A motorised toy block, 31.8 x 79.8 mm in outline, needs its back half, which grips four by ten studs (4.9 mm across, 4 high, 8 mm grid) and carries the drive; 20,000 are needed a year. Measured from the back face and the outline's centre, the front half meets it 11 mm up with 1.4 mm walls, and offers catch ledges 16 mm up in openings 2.8 mm wide, at both long sides at y = -32, 0 and 32 and in the middle of the +y end; the gear case, 23.6 mm wide, lies from y = -37.7 to 17.9 with its back 5.9 mm up. A two-core lead, each core 1.4 mm, leaves through a notch 1.8 mm wide in the front half's +y end, at x = 2.6 with its cores stacked from 11 to 13.8 mm up, and a 70 N pull on it must not reach the motor, while a blade of the front half comes down to 16 mm at y = 33.5 to keep it in place.

Gripping studs and snapping shut both call for a tough, slightly springy plastic, so this is an ABS moulding, parted at the seam; slides form the undersides of the barbs.

The socket is 4.6 mm deep for 4 mm studs. Ribs 3.1 mm wide leave channels of 4.87 mm, a grip of 0.03 mm; the low walls are stiff, so more would bind. The ribs are cored from inside. At the +y end the middle rib's core slot stops 0.5 mm sooner than the others, at y = 36.9 and 0.2 mm short of the hook; at full length it would run 0.29 mm under the hook, which would lock the part on its mould. The floor ends 5.8 mm up, 0.1 mm under the gear case, and low ribs place the case sideways and lengthwise.

Seven hooks, 2.5 x 1.1 mm, stand free for 5.2 mm above the seam and catch by 0.4 mm. Bending strains them 3 x 1.1 x 0.4 / (2 x 5.2²) = 2.4 %, acceptable for a joint that is seldom opened.

The lead's knot bears on a rib with a 1.2 mm slot, which nips the 1.4 mm cores. A web ties the rib to the end wall: 70 / (1.1 x 5.2) = 12 MPa, plus bending, since the lead pulls above the web; this needs a test.

The part in CadQuery (millimetres):

```python
"""Base."""

import math
import cadquery as cq

DRAFT = 0.5
TAPER = math.tan(math.radians(DRAFT))
INSIDE_R = 0.3
PITCH = 8
STUD_D = 4.9
SOCKET_GRIP = 0.03  # interference across a stud; small, as the socket's low walls are stiff
SOCKET_CHANNEL = STUD_D - SOCKET_GRIP
RIB_SLOT = 1.1  # cores out a rib
SLOT_CUT = 0.5  # keeps the middle rib's slot from running under the end hook
BRICK_GAP = 0.2
WALL = 1.4
ROOF = 1.2
COLUMNS, ROWS = 4, 10
WIDTH, LENGTH = COLUMNS * PITCH - BRICK_GAP, ROWS * PITCH - BRICK_GAP
DEPTH, SEAM = 33, 11
SHELL_R, FACE_R = 0.5, 0.2
TRAY_R = 0.8
SOCKET_DEPTH = 4.6
FLOOR_TOP = SOCKET_DEPTH + ROOF
RIB_W, RIB_BREAK, RIB_RUN_IN = PITCH - SOCKET_CHANNEL, 2, 0.4  # the ribs' outer ends run into the rim
RIB_END_R, RIB_EDGE_R = 2, 0.4
RIB_L = ((ROWS - 1) * PITCH + SOCKET_CHANNEL - RIB_BREAK) / 2 + RIB_RUN_IN
FLUTE_R, FLUTE_DEPTH = 1.5, 0.2
LEDGE = 16
GROOVE_YS = (-4 * PITCH, 0, 4 * PITCH)
HOOK_W, HOOK_T, HOOK_PLAY = 2.5, 1.1, 0.1
HOOK_CATCH, HOOK_LAND, HOOK_HEAD = 0.4, 0.3, 2.3
LATCH_MARGIN = 0.2  # how far a barb travels past its catch
LEAD_D, LEAD_OFFSET = 1.4, 2.6
NOTCH_W = 1.8
PINCH_Y, PINCH_SLOT = 33.5, 1.2  # slotted rib, in line with the notch, on which the lead's knot bears
PINCH_W, PINCH_T, PINCH_TOP = 6.8, 1.6, LEDGE - 0.2  # it stands between the slots of two socket ribs
CHEEK_T, CHEEK_L = 1.1, 2.6
LOCATOR_T, LOCATOR_L, LOCATOR_H, LOCATOR_PLAY = 1.2, 3, 4.5, 0.15  # ribs that place the gear case
LOCATOR_YS = (-25, -11, 12)  # the first two flank the gear case's output shaft, which lies at AXIS_Y; all are clear of the case's screw wells
AXIS_HEIGHT = 22
AXIS_Y = AXIS_HEIGHT - LENGTH / 2
MOTOR_RISE = 9.6
MOTOR_L = 25
CASE_HALF = 11.8
CASE_WALL = 1
MOTOR_END_ROOM = 0.2
CASE_BOTTOM = -19.8
CASE_TOP = MOTOR_RISE + MOTOR_L + MOTOR_END_ROOM + CASE_WALL
SNAPS = [(side * WIDTH / 2, y, 90 - side * 90) for side in (1, -1) for y in GROOVE_YS] + [(0, LENGTH / 2, 90)]
HOOK_FACE = -WALL - HOOK_PLAY - (LEDGE - SEAM) * TAPER
BARB_Z = LEDGE + LATCH_MARGIN


def level(z):
    return cq.Workplane("XY", origin=(0, 0, z))


def rounded(width, length, radius):
    return cq.Sketch().rect(width, length).vertices().fillet(radius)


def socket_size(studs, channel):
    return (studs - 1) * PITCH + channel


def make_socket_rib():
    """One length of rib, tip on Z = 0, with rounded ends and a shallow flute."""
    spread = 2 * SOCKET_DEPTH * TAPER
    flute = (
        cq.Workplane("XZ")
        .center(0, FLUTE_DEPTH - FLUTE_R)
        .circle(FLUTE_R)
        .extrude(RIB_L, both=True)
    )
    return (
        level(SOCKET_DEPTH)
        .rect(RIB_W + spread, RIB_L)
        .extrude(-SOCKET_DEPTH, taper=DRAFT)
        .faces("<Z").edges("|X").fillet(RIB_END_R)
        .faces("<X or >X").edges("not >Z").fillet(RIB_EDGE_R)
        .cut(flute)
    )


def make_hook():
    """A snap hook at its station: a post on the floor, with a barb that faces outward."""
    top, back = LEDGE + HOOK_HEAD, HOOK_FACE - HOOK_T
    tip = HOOK_FACE + HOOK_PLAY + HOOK_CATCH
    sides = (
        level(FLOOR_TOP)
        .rect(PITCH, HOOK_W + 2 * (LEDGE - FLOOR_TOP) * TAPER)
        .extrude(DEPTH - FLOOR_TOP, taper=DRAFT)
    )
    return (
        cq.Workplane("XZ")
        .polyline([
            (back - (top - FLOOR_TOP) * TAPER, FLOOR_TOP),
            (-WALL / 2, FLOOR_TOP),
            (-WALL / 2, SEAM),
            (HOOK_FACE, SEAM),
            (HOOK_FACE, BARB_Z),
            (tip, BARB_Z),
            (tip, BARB_Z + HOOK_LAND),
            (HOOK_FACE - HOOK_PLAY, top),
            (back, top),
        ])
        .close()
        .extrude(HOOK_W, both=True)
        .intersect(sides)
    )


rib_spots = [
    ((column - (COLUMNS - 2) / 2) * PITCH, side * (RIB_L + RIB_BREAK) / 2)
    for column in range(COLUMNS - 1)
    for side in (-1, 1)
]
rib, hook = make_socket_rib(), make_hook()
base = (
    level(SEAM)
    .placeSketch(rounded(WIDTH, LENGTH, SHELL_R))
    .extrude(-SEAM, taper=DRAFT)
    .faces("<Z").edges().fillet(FACE_R)
)

# Socket for four by ten studs
base = base.cut(
    level(0)
    .rect(socket_size(COLUMNS, SOCKET_CHANNEL), socket_size(ROWS, SOCKET_CHANNEL))
    .extrude(SOCKET_DEPTH, taper=DRAFT)
)
for x, y in rib_spots:
    base = base.union(rib.translate((x, y, 0)))

# Tray for the drive
base = base.cut(
    level(SEAM)
    .placeSketch(rounded(WIDTH - 2 * WALL, LENGTH - 2 * WALL, TRAY_R))
    .extrude(FLOOR_TOP - SEAM, taper=DRAFT)
    .faces("<Z").edges().fillet(INSIDE_R)
)
slot_spread = 2 * (FLOOR_TOP - WALL) * TAPER
for x, y in rib_spots:
    cut = SLOT_CUT if abs(x) < 1 and y > 0 else 0
    slot_l = RIB_L - 2 * WALL - cut
    base = base.cut(
        cq.Workplane("XY", origin=(x, y - cut / 2, FLOOR_TOP))
        .slot2D(slot_l, RIB_SLOT, 90)
        .workplane(offset=WALL - FLOOR_TOP)
        .slot2D(slot_l - slot_spread, RIB_SLOT - slot_spread, 90)
        .loft(ruled=True)
    )
for x, y, angle in SNAPS:
    base = base.union(hook.rotate((0, 0, 0), (0, 0, 1), angle).translate((x, y, 0)))

# Ribs that place the gear case sideways and lengthwise
base = base.union(
    level(FLOOR_TOP)
    .pushPoints([(side * (CASE_HALF + LOCATOR_PLAY + LOCATOR_L / 2), y) for side in (1, -1) for y in LOCATOR_YS])
    .rect(LOCATOR_L, LOCATOR_T)
    .extrude(LOCATOR_H, taper=DRAFT)
)
base = base.union(
    level(FLOOR_TOP)
    .pushPoints([(side * PITCH / 2, AXIS_Y + CASE_TOP + LOCATOR_PLAY + LOCATOR_L / 2) for side in (1, -1)])
    .rect(LOCATOR_T, LOCATOR_L)
    .extrude(LOCATOR_H, taper=DRAFT)
)
base = base.union(
    level(FLOOR_TOP)
    .pushPoints([(side * PITCH / 2, AXIS_Y + CASE_BOTTOM - LOCATOR_PLAY - WALL / 2) for side in (1, -1)])
    .rect(LOCATOR_T, WALL)
    .extrude(SEAM - FLOOR_TOP, taper=DRAFT)
)

# Rib that stops the lead's knot, with two cheeks that guide the lead to the notch and a web that carries the pull to the end wall
cheek = (NOTCH_W + CHEEK_T) / 2
pinch_left, pinch_right = (PITCH - PINCH_W) / 2, (PITCH + PINCH_W) / 2  # the left cheek is flush with the rib's end
pinch_front, pinch_back = PINCH_Y - PINCH_T / 2, PINCH_Y + PINCH_T / 2
base = base.union(
    level(FLOOR_TOP)
    .polyline([
        (pinch_left, pinch_front),
        (pinch_right, pinch_front),
        (pinch_right, pinch_back),
        (LEAD_OFFSET + NOTCH_W / 2 + CHEEK_T, pinch_back),
        (LEAD_OFFSET + NOTCH_W / 2 + CHEEK_T, PINCH_Y + CHEEK_L),
        (LEAD_OFFSET + NOTCH_W / 2, PINCH_Y + CHEEK_L),
        (LEAD_OFFSET + NOTCH_W / 2, pinch_back),
        (LEAD_OFFSET - NOTCH_W / 2, pinch_back),
        (LEAD_OFFSET - NOTCH_W / 2, PINCH_Y + CHEEK_L),
        (pinch_left, PINCH_Y + CHEEK_L),
    ])
    .close()
    .extrude(PINCH_TOP - FLOOR_TOP, taper=DRAFT)
)
web_l = (LENGTH - WALL) / 2 - PINCH_Y
base = base.union(
    level(FLOOR_TOP)
    .center(LEAD_OFFSET + cheek, PINCH_Y + web_l / 2)
    .rect(CHEEK_T, web_l)
    .extrude(SEAM - FLOOR_TOP, taper=DRAFT)
)
base = base.cut(
    cq.Workplane("XZ", origin=(LEAD_OFFSET, PINCH_Y, 0))
    .polyline([
        (-PINCH_SLOT / 2, SEAM),
        (PINCH_SLOT / 2, SEAM),
        (PINCH_SLOT / 2, SEAM + 2 * LEAD_D),
        (NOTCH_W / 2, PINCH_TOP),
        (-NOTCH_W / 2, PINCH_TOP),
        (-PINCH_SLOT / 2, SEAM + 2 * LEAD_D),
    ])
    .close()
    .extrude(PINCH_T, both=True)
)

result = base
```
